- Stops the outward travel of a gas spring's rod, and keeps that load off the rod seal.
- Datum: the shoulder in the cylinder where the 15 mm bore narrows to a 14 mm seat. The seat's edge has a lead-in 0.1 mm across and 0.3 mm deep.
- The seal's lips start 2.0 mm above the shoulder and must stay free. Gas has to reach them at all times.
- Below the shoulder, 1.0 mm of height is available: there the rod's head must stop.
- The rod is 10.96 mm. Its head is 14.6 mm across, with a 0.5 mm radius at the root and three notches that bring gas to within 5.7 mm of the axis.
- The head pushes upward with 1,700 N at rest, about 2,200 N when hot.
- It must hold itself in place before the rod is fitted, and come out again for a seal change.
- Made 20,000 times a year.

A bare shoulder would offer the rod's head only a narrow rim, so this ring widens the seat and passes the load on. It is turned from 42CrMo4 bar in one chucking.

The flange is 14.95 mm across and 1 mm thick and bears on the shoulder. About 17 mm² of contact carries 2,200 N at 130 MPa. A 14.04 mm spigot presses into the 14 mm seat and holds the ring without fasteners, yet it can be drawn out. The spigot is 1.7 mm long, which keeps it 0.3 mm from the seal's lips, and has a small lead for pressing.

The bore is 11.5 mm. It clears the rod by 0.27 mm a side, so the steel never touches the polished surface and gas flows up to the seal. A 0.3 mm chamfer at its lower edge makes room for the radius under the rod's head and opens the way from the notches.

The part in build123d (millimetres):

```python
"""Stop ring, spigot up. Height 0 is the flange's lower face; the cylinder's shoulder lies at STOP_FLANGE_T."""

from build123d import *

EDGE = 0.3  # usual chamfer
SEAT_D = 14
BORE_D = 15
STOP_BORE_D, STOP_FLANGE_D, STOP_FLANGE_T = 11.5, BORE_D - 0.05, 1
STOP_SPIGOT_L, STOP_GRIP = 1.7, 0.04
STOP_LEAD = (0.1, 0.2)


def corners(sketch, *places):
    """The corners of a half section that lie at these (radius, height) places."""
    return [sketch.vertices().sort_by_distance((r, z, 0))[0] for r, z in places]


bore, flange, spigot, top = STOP_BORE_D / 2, STOP_FLANGE_D / 2, (SEAT_D + STOP_GRIP) / 2, STOP_FLANGE_T + STOP_SPIGOT_L
with BuildPart() as ring:
    with BuildSketch(Plane.XZ) as half:
        Polygon((bore, 0), (flange, 0), (flange, STOP_FLANGE_T), (spigot, STOP_FLANGE_T),
                (spigot, top - STOP_LEAD[1]), (spigot - STOP_LEAD[0], top), (bore, top), align=None)
        chamfer(corners(half, (bore, 0)), EDGE)
    revolve(axis=Axis.Z)

result = ring.part
```
